In a battery-powered line tool, one plate joins the gear motor to the working head and closes the motor's cover. All positions count from the motor's axis. The motor has a 48 mm square flange, a 22 mm pilot 2 mm high and four M4 screws at (±19, ±19), which reach 7 mm beyond its flange. The head has M4 threads at (±30, ±9) and two 4 mm dowels at (±30, 0), which go on into the cover. That cover is 84 mm square, with a band round its end at the plate that stands out 3 mm on every side, and four M6 tie screws come through it from behind at (±35, ±35). Motor torque peaks at 22 Nm. The shaft must line up with the head's bore. Two tools of each robot use the plate, so 200 are made a year.

The plate has to centre the motor on the head and pass its torque on. The two dowels do both: 22 Nm over their 60 mm spacing is 367 N each, or about 11 MPa in 8 mm of plate.

That thickness also gives the motor's M4 screws their 7 mm of thread and the M6 tie screws a full 8 mm, so no nuts are needed inside a closed tool. The head's screws go in from the motor's side, and their heads clear the 48 mm flange.

6061-T6 is light at the end of a long arm and holds threads. The 84 mm outline, with 7 mm corners, is laser-cut to match the cover's body, so the cover's band stands 3 mm proud of the plate all round. Pilot bore (22.05 mm) and dowel holes (4.02 mm) are then reamed on the mill, because a laser edge is too rough to line up a shaft.

The part in OpenSCAD (millimetres):

```openscad
// Motor plate.

$fn = 96;

TOOL_DOWELS = [30, -30];
PLATE_DOWEL_D = 4.02;
BOX_W = 84;
BOX_R = 7;
BOX_PLATE = 8;
TIE = 35;
MOTOR_HOLES = 19;
MOTOR_PILOT = 22;
HEAD_MOUNT = [30, 9];
CLEAR_M4 = 4.5;
eps = 0.5;

function corners(x, y) = [[x, y], [-x, y], [-x, -y], [x, -y]];

module box_outline() {
    offset(r = BOX_R)
        square(BOX_W - 2 * BOX_R, center = true);
}

// Cuts the holes; threads stand at their major diameter.
module drill(points, d) {
    for (at = points)
        translate([at[0], at[1], -eps])
            cylinder(d = d, h = BOX_PLATE + 2 * eps);
}

difference() {
    linear_extrude(BOX_PLATE)
        box_outline();

    drill(corners(TIE, TIE), 6);
    drill(corners(MOTOR_HOLES, MOTOR_HOLES), 4);
    drill(corners(HEAD_MOUNT[0], HEAD_MOUNT[1]), CLEAR_M4);
    drill([for (x = TOOL_DOWELS) [x, 0]], PLATE_DOWEL_D);
    drill([[0, 0]], MOTOR_PILOT + 0.05);
}
```
